Each of a cooler's two radial fans hangs on a plate and comes out to the front with it. Positions are (x, y) in mm from the fan's axis.
- Motor: flange Ø72, four M4 threads on a 58 circle, at 45° to the axes. Its middle 40 must stay open for cooling.
- Feet with M5 threads at (8, −96), (−40, −96), (−77, 120) and (57, 82). They are 12 high under one fan and 72 under the other, which faces the opposite way in a mirrored bay.
- Keep x −64 to 40, y 81 to 127 free for a terminal box.
- The plate may reach from x −91 to 75 and y −104 to 129.
- On the taller feet the hood, whose wall passes at y = −104.5, must not touch the Ø175 impeller.
- The motor's leads need a tie near (34, 56).
- Fan 0.95 kg, turning at 40 Hz; the mount must not resonate there.
- Plate at most 0.3 kg; 4,000 a year.

Stiffness at low weight decides this part. I cut it by laser from 4 mm 5052-H32 aluminium, and it weighs about 0.17 kg (16,150 mm² x 4 mm x 2.68 g/cm³). Steel of the same thickness would weigh 0.5 kg. At 3 mm the plate would keep only 42% of its bending stiffness, since that goes with the cube of thickness. I estimate that the taller mount rings near 70 Hz, against 40 Hz running speed; this is still to be tested.

The outline joins the motor to its four feet. Two legs pass either side of the terminal box, so the plate lifts straight out past it. At the other end the edge reaches y = −103. On the taller mount the plate lies in front of the impeller, which ends at −87.5, so a hood that is put on askew meets the plate first.

The plate is flat, so turning it over gives the mirrored version for the second fan. The foot holes are 6 mm for M5 screws, which takes up small errors between the feet. Two 4.5 mm holes, 9 mm apart, hold the cable tie.

CAD program (CadQuery, mm):

```python
"""Fan plate. Comes out to the front with its fan, after four screws."""

import cadquery as cq

FAN_X = -261
FAN_Y = -14
M4_CLEAR = 4.5
MOTOR_PCD = 58
PLATE_T = 4
PLATE_PLAN = ((15, -103), (39, -6), (70, 80), (56, 94), (4, 45), (-66, 78), (-66, 128), (-89.5, 128),
              (-89.5, 50), (-42, -11), (-50, -103))  # its edge keeps the hood off the impeller
MOTOR_VENT, TIE_AT, TIE_ANGLE = 40, (34, 56), 60
FEET = ((-253, -110), (-301, -110), (-338, 106), (-204, 68))  # from the cooler's middle, like FAN_X and FAN_Y
M5_CLEAR = 6

plate = (
    cq.Workplane("XY")
    .polyline(PLATE_PLAN).close()
    .extrude(-PLATE_T)
    .edges("|Z").fillet(5)
    .faces(">Z").workplane(origin=(0, 0, 0))
    .hole(MOTOR_VENT)
    .polarArray(MOTOR_PCD / 2, 45, 360, 4).hole(M4_CLEAR)
    .pushPoints([(x - FAN_X, y - FAN_Y) for x, y in FEET]).hole(M5_CLEAR)
    .transformed(offset=(*TIE_AT, 0), rotate=(0, 0, TIE_ANGLE))
    .rarray(1, 9, 1, 2).hole(M4_CLEAR)
)

result = plate
```
